The stator of a speed generator sits in a round carrier that is turned by hand until its signals are right. Three of these parts then clamp it at that angle. Sizes are from the ledge on which the carrier rests.

- Carrier rim: 75.4 mm across, 2.5 mm thick. Above it the carrier is 70 mm across.
- Three M3 threads in the ledge, on a radius of 41 mm, each in a boss that is 6.8 mm across at the ledge.
- Housing wall: radius 51 mm.
- The clamps must let the carrier turn while slack, and must press on its rim before anything else.
- They are fitted from behind, with a key.
- 9,000 a year.

I make the clamp round, so it grips at whatever angle it happens to sit and nobody has to line it up. That also makes it a plain turned part, finished in one holding from free-cutting steel bar and then zinc-plated.

The screw stands 3.3 mm outside the rim. A head of 10 mm therefore laps the rim by 1.7 mm and stays 1 mm clear of the carrier's body. Below it a heel of 6 mm diameter clears the rim's edge by 0.3 mm, so the carrier can turn.

The heel is 2.35 mm long beside a rim of 2.5 mm. It ends 0.15 mm above the ledge, so the head always meets the rim first. Tightening then tips the claw until the heel's outer edge lands, and about half the screw's force stays on the rim. The head is 2.5 mm thick, and the hole is 3.4 mm for the M3 screw.

The part in CadQuery (millimetres):

```python
"""Tacho claw."""

import cadquery as cq

M3_CLEAR = 3.4
CARRIER_RIM_T = 2.5
CLAW_D, CLAW_T, CLAW_HEEL_D, CLAW_BITE = 10, 2.5, 6, 0.15  # the heel is short by the bite, so the lip seats first

result = (
    cq.Workplane("XY", origin=(0, 0, CLAW_BITE))
    .circle(CLAW_HEEL_D / 2)
    .circle(M3_CLEAR / 2)
    .extrude(CARRIER_RIM_T - CLAW_BITE)
    .union(
        cq.Workplane("XY", origin=(0, 0, CARRIER_RIM_T))
        .circle(CLAW_D / 2)
        .circle(M3_CLEAR / 2)
        .extrude(CLAW_T)
    )
)
```
